In these hair scissors the thumb moves one half, with its blade, shank and ring, against a still one. Sizes run from the pivot axis, with z = 0 between the halves, +z outward, +y to the tip and +x to this half's edge.

- It turns on a 3.97 mm journal, which reaches from the outside to z = 0.4.
- A washer, 7 mm across and 0.3 thick, bears on it at z = 2.1 under a 7 mm screw head.
- The still half touches it at y = −16 and where the edges cross. Closed, that half's edge arcs (R500) from x = −4.4 at y = 8 to −0.5 at y = 70; it must be covered by 0.5 mm and crossed by 1 mm at the tip.
- A soft insert needs an oval eye, 20.2 × 24.4 mm, 5 thick, flared 6°, at (20.9, −53.1), turned 28°.
- A bumper lands at (7.9, −53.4), on a face looking toward 196°, with 107 N.
- The thumb pushes with 30 N in cutting.

Make 6,000 a year, light and rustproof.

Thumb force and a lasting edge both point to hardened steel. I choose stainless 420, forged, milled, hardened to 54 HRC and then ground.

The bore is 4 mm, ground after hardening, which leaves 0.03 mm of play on the journal. A recess of 7.2 × 0.4 mm holds the washer central and sinks it below the outer face.

The inner face is bowed 0.15 mm and hollowed, so it rubs only at the ride and the crossing point. The 35° edge curves into the outer face, which lets hair slide along it.

Behind the ride the shank narrows to about 6 × 2.5 mm. There 30 N × 37 mm / 15 mm³ = 74 MPa, so a window further back is affordable and saves about 4 g. Toward the ring the shank thickens to 5 mm through a cove of 5 mm radius, without a sharp step.

A flat milled on the ring's side meets the bumper squarely.

The part in CadQuery (millimetres):

```python
"""Thumb half."""

from math import copysign, cos, degrees, radians, sin, sqrt, tan
import cadquery as cq

HALF_T = 2.5  # thickness at the pivot
DRAFT = 6
RIM_R = 0.7
BLADE_BLANK = [(5.1, 8, 50), (4.8, 38, 150), (2, 71.5, 1.5), (-2.3, 71.5, 1.5), (-5.8, 30, 300), (-6.4, -15.2, 2.5)]
THUMB_OUTLINE = BLADE_BLANK + [
    (1.2, -19.6, 4), (2.3, -32, 80), (6.9, -51.8, 40), (11.9, -64, 4), (19, -68.1, 40), (26.9, -71.1, 1.5),
    (31.2, -64.6, 30), (34.5, -55.5, 10), (31, -43.7, 3), (14.6, -32.6, 30), (6, -18.5, 28)]
WINDOW_R = 1.3  # the tightest corners take the radius of a cutter
WINDOW_BREAK = 0.3
THUMB_WINDOW = [(4.6, -22.5, 1.6), (4.7, -34.5, 25), (7, -42, WINDOW_R), (16.9, -37.5, WINDOW_R)]
EYE = (10.1, 12.2)  # half axes of the steel eye
THUMB_EYE = cq.Location((20.9, -53.1, 0), (0, 0, 1), 28)
COVE_R = 5  # the ride face runs out into the shank in a cove
COVE_AT = cq.Location((0, -21.2, 0), (0, 0, 1), 14)
TIP_Y, TIP_R, TIP_CORNER_X = 70, 1, -1.5
HEEL_Y, HEEL_R = 7.8, 2.5
EDGE_X, EDGE_R = 4.4, 500  # place at the heel, and radius: the tips cross by 1, and each edge lies 0.5 inside the other spine
SPINE_X, SPINE_Y, SPINE_R = -5.5, -12, 800  # widest place, and radius
EDGE_ANGLE, FACE_ANGLE, CONVEX_R = 35, 14, 12
SPINE_ANGLE, RIDGE_R = 55, 1
NOSE_Z, NOSE_R = 0.4, 0.3  # the spine is bevelled from both faces to a blunt, round nose
RIDE_Y, SET, SET_CURL = -16, 0.15, 0.2  # the bow tightens toward its ends, as the blade gets thin
HOLLOW_R, HOLLOW_X, HOLLOW_ENDS = 30, -0.25, (-6, 66)
INSIDE_LINE = 0.6
BORE_D = 4
SEAT_D, SEAT_DEPTH = 7.2, 0.4  # recess for the washer
FLAT_L, FLAT_R = 4.8, 1.25  # milled just through the forging's draft, and placed from the pivot
BUMPER_H = 3.3
TURN_OVER = cq.Location((0, 0, 0), (0, 1, 0), 180)
BUMPER_AT = cq.Location((-4.75, -54.3, 0), (0, 0, 1), 164) * cq.Location((0, 0, 0), (0, 1, 0), 90)
LANDING_AT = TURN_OVER * BUMPER_AT * cq.Location((0, 0, BUMPER_H)) * TURN_OVER  # the flat on the thumb ring that meets the bumper


def rounded(corners, plane="XY", origin=(0, 0, 0), inset=0):
    """A closed outline inside corners (x, y, radius). An inset needs counterclockwise, round corners."""
    points = [cq.Vector(x, y) for x, y, _ in corners]
    outline = cq.Workplane(plane, origin=origin)
    for i, (_, _, radius) in enumerate(corners):
        corner = points[i]
        arc = [corner]
        if radius:
            back = (points[i - 1] - corner).normalized()
            ahead = (points[(i + 1) % len(points)] - corner).normalized()
            inward = (back + ahead).normalized()
            half_angle = back.getAngle(ahead) / 2
            reach = radius / tan(half_angle)
            centre = corner + inward * (radius / sin(half_angle))
            scale = 1 - copysign(inset, ahead.cross(back).z) / radius
            arc = [
                centre + (p - centre) * scale
                for p in (corner + back * reach, centre - inward * radius, corner + ahead * reach)]
        start = (arc[0].x, arc[0].y)
        outline = outline.lineTo(*start) if i else outline.moveTo(*start)
        if radius:
            outline = outline.threePointArc(arc[1], arc[2])
    return outline.close()


def forged_slab(outline, eye):
    """A half at full thickness, drafted both ways from the parting plane, with rounded rims."""
    inset = HALF_T * tan(radians(DRAFT))
    bottom = rounded(outline).val()
    top = rounded(outline, origin=(0, 0, HALF_T), inset=inset).val()
    faces = [cq.Face.makeFromWires(bottom), cq.Face.makeFromWires(top)]
    for low, high in zip(bottom.Edges(), top.Edges()):
        # each arc is ruled along its own axis
        if low.geomType() == "CIRCLE" and low.normal().z < 0:
            low, high = high, low
        faces.append(cq.Face.makeRuledSurface(low, high))
    slab = cq.Workplane(obj=cq.Solid.makeSolid(cq.Shell.makeShell(faces)))
    opening = (
        cq.Workplane(cq.Plane(eye))
        .ellipse(*EYE)
        .workplane(offset=HALF_T)
        .ellipse(*(a + inset for a in EYE))
        .loft()
    )
    return slab.cut(opening).faces(">Z").edges().fillet(RIM_R).mirror("XY", union=True)


def ride_cut():
    """What lies under the ride face, from the cove to past the tip."""
    end = 110 - COVE_R
    section = [(-COVE_R, -2 * COVE_R, 0), (end, -2 * COVE_R, 0), (end, 0, 0), (-COVE_R, 0, COVE_R)]
    cut = rounded(section, "YZ").extrude(35, both=True)
    return cq.Workplane(obj=cut.val().moved(COVE_AT))


def convex_cut():
    """What lies over the outer face of the blade, from the heel to past the tip."""
    knee = CONVEX_R * tan(radians(EDGE_ANGLE - FACE_ANGLE) / 2)
    edge, face = radians(EDGE_ANGLE), radians(FACE_ANGLE)
    x, z = EDGE_X - knee * cos(edge), knee * sin(edge)
    wedge_x, wedge_z = x + 6 * cos(edge), z - 6 * sin(edge)
    face_x, face_z = x - 12 * cos(face), z + 12 * sin(face)
    section = [(wedge_x, wedge_z, 0), (x, z, CONVEX_R), (face_x, face_z, 0), (face_x, 10, 0), (wedge_x, 10, 0)]
    cut = rounded(section, "XZ", (0, HEEL_Y, 0)).revolve(
        degrees(TIP_Y / EDGE_R), (EDGE_X - EDGE_R, 0), (EDGE_X - EDGE_R, 1))
    return cut.faces("<Y").edges().sort(lambda e: e.Center().z)[:3].fillet(HEEL_R)


def spine_cut():
    """What lies outside the spine: its blunt nose, its slope, and the rounded ridge, which runs out at the face's angle."""
    centre_x = SPINE_X + SPINE_R
    slope, face = radians(SPINE_ANGLE), radians(FACE_ANGLE)
    under_x, under_z = SPINE_X + 2 * cos(slope), NOSE_Z - 2 * sin(slope)
    ridge_x, ridge_z = SPINE_X + (HALF_T - NOSE_Z - 0.1) / tan(slope), HALF_T - 0.1
    end_x, end_z = ridge_x + 2 * cos(face), ridge_z + 2 * sin(face)
    section = [
        (under_x, under_z, 0), (SPINE_X, NOSE_Z, NOSE_R), (ridge_x, ridge_z, RIDGE_R),
        (end_x, end_z, 0), (SPINE_X - 3, end_z, 0), (SPINE_X - 3, under_z, 0)]
    return (
        rounded(section, "XZ", (0, SPINE_Y, 0))
        .revolve(7, (centre_x, 0), (centre_x, -1))
        .rotate((centre_x, SPINE_Y, 0), (centre_x, SPINE_Y, -1), -0.5)
    )


def set_z(y):
    """Height of the bowed inner face over the line from ride to tip."""
    along = (2 * y - RIDE_Y - TIP_Y) / (TIP_Y - RIDE_Y)
    return SET * (1 - along**2) * (1 + SET_CURL * along**2)


def edge_x(y):
    """Where the convex face meets z = 0."""
    return EDGE_X - EDGE_R + sqrt(EDGE_R**2 - (y - HEEL_Y) ** 2)


def hollow_floor():
    """Points (y, z) of the wheel's path, which sinks as the blade widens."""
    floor = [(y, set_z(y)) for y in HOLLOW_ENDS]
    for y in range(10, HOLLOW_ENDS[1], 15):
        half_width = edge_x(y) - set_z(y) / tan(radians(EDGE_ANGLE)) - INSIDE_LINE - HOLLOW_X
        floor.append((y, set_z(y) + half_width**2 / (2 * HOLLOW_R)))
    return sorted(floor)


def inner_cuts():
    """What lies under the set, and in the hollow."""
    bow = (
        cq.Workplane("YZ")
        .spline([(y, set_z(y)) for y in range(RIDE_Y - 1, TIP_Y + 2, 8)])
        .close()
        .extrude(10, both=True)
    )
    hollow = (
        cq.Workplane("YZ", origin=(HOLLOW_X, 0, 0))
        .spline(hollow_floor())
        .lineTo(HOLLOW_ENDS[1], -HOLLOW_R)
        .lineTo(HOLLOW_ENDS[0], -HOLLOW_R)
        .close()
        .revolve(360, (0, -HOLLOW_R), (1, -HOLLOW_R))
    )
    return [bow, hollow]


def tip_cut():
    """What lies beyond the tip, which is rounded toward the spine."""
    inside = (
        cq.Workplane(origin=(TIP_CORNER_X + 3, TIP_Y - 3, 0))
        .rect(6, 6)
        .extrude(2 * HALF_T, both=True)
        .edges("|Z")
        .fillet(TIP_R)
    )
    return (
        cq.Workplane(origin=(0, TIP_Y - TIP_R + 3, 0))
        .rect(12, 6)
        .extrude(2 * HALF_T, both=True)
        .cut(inside)
    )


def flat_cut():
    """What lies outside a flat on the side of a ring, which faces along z."""
    return (
        cq.Workplane("YZ", origin=(0, 0, FLAT_R))
        .slot2D(FLAT_L + 2 * FLAT_R, 2 * FLAT_R)
        .extrude(2 * HALF_T, both=True)
    )


def half(outline, eye, window):
    """What both halves have: blade, ride, windowed shank and ring."""
    body = forged_slab(outline, eye).cut(rounded(window).extrude(2 * HALF_T, both=True))
    # the window is the smaller opening in each flat face
    rims = [min(face.innerWires(), key=lambda w: w.Length()) for face in body.faces("|Z").vals()]
    body = body.newObject(rims).edges().chamfer(WINDOW_BREAK)
    for cut in (ride_cut(), *inner_cuts(), convex_cut(), spine_cut(), tip_cut()):
        body = body.cut(cut)
    return body


body = (
    half(THUMB_OUTLINE, THUMB_EYE, THUMB_WINDOW)
    .copyWorkplane(cq.Workplane(origin=(0, 0, HALF_T)))
    .cboreHole(BORE_D, SEAT_D, SEAT_DEPTH)
)

result = body.cut(cq.Workplane(obj=flat_cut().val().moved(LANDING_AT)))
```
